The lower ball bearing of a 60,000 rpm spindle needs two things at once: soft radial damping, and free axial movement under its preload springs. This bush sits between bearing and holder and separates the two.

Heights are from the underside of the bearing's outer ring, which is steel, 22 mm across and 7 mm high.

- **Holder:** 24.2 mm bore, with a floor at -3.6 mm that has a 15 mm opening. Two O-rings, 24 × 1.5 mm, lie in its bore at 2 and 5 mm and grip the bush. The bush goes in from above, and may move 0.1 mm sideways before metal stops it.
- **Springs:** two nested wave washers, 21.6 × 17.8 mm, with a stop ring above them. Together they need the space down to -2.6 mm and push with 40 N.
- **Shaft nut:** 12 mm across, turns in the middle.

If air rushes in, the stop ring's 15 to 17.2 mm collar can press down with up to 740 N. The bearing warms in use. 1,000 a year.

If the O-rings gripped the bearing itself, their friction would hold it against the 40 N springs. So they grip this bush, and the outer ring slides inside it.

The bore is 22.01 mm, which gives the ring 0.01 mm of play. That play must last when warm, so the bush is steel like the bearing. In aluminium it would open by a further 22 × 12.8 × 10⁻⁶ × 50 = 0.014 mm over 50 K. I turn it from 17-4PH, harden it and grind it.

The outside is 24 mm, 0.1 mm per side from the holder, and leaves a wall of 1 mm. The lower edge is tapered over 1 mm so that it slips through the O-rings.

A 1 mm floor with a 15 mm hole carries the springs and clears the nut by 1.5 mm. It lies flat on the holder, so the 740 N only compresses it: 740/56 = 13 MPa.

The model, in FreeCAD:

```python
"""Sliding bush. The damping rings grip this bush; the lower outer ring slides in it, so that they take nothing from the spring."""

import FreeCAD as App
import Part
from FreeCAD import Vector

EDGE = 0.5
LOW_OUTSIDE, LOW_WIDTH, HIGH_OUTSIDE = 22, 7, 24  # bearing 708 slides in the bush; the bush is as wide as the spindle's upper bearing, a 71901, so both take the same O-rings
WAVE_H = 1.8
STOP_T = 0.8
STOP_BORE = 15
BUSH_PLAY, BUSH_FLOOR = 0.01, 1
BUSH_R = HIGH_OUTSIDE / 2
SPRING_DOWN = -STOP_T - WAVE_H
BUSH_DOWN = SPRING_DOWN - BUSH_FLOOR
BUSH_OUT = [(BUSH_R - EDGE, BUSH_DOWN), (BUSH_R, BUSH_DOWN + 1), (BUSH_R, LOW_WIDTH)]
BUSH_IN = [(STOP_BORE / 2, BUSH_DOWN), (STOP_BORE / 2, SPRING_DOWN), *(((LOW_OUTSIDE + BUSH_PLAY) / 2, z) for z in (SPRING_DOWN, LOW_WIDTH))]

points = [Vector(r, 0, z) for r, z in BUSH_IN + BUSH_OUT[::-1]]
profile = Part.Face(Part.makePolygon(points + points[:1]))
body = profile.revolve(Vector(0, 0, 0), Vector(0, 0, 1), 360)

result = body
Part.show(result)
```
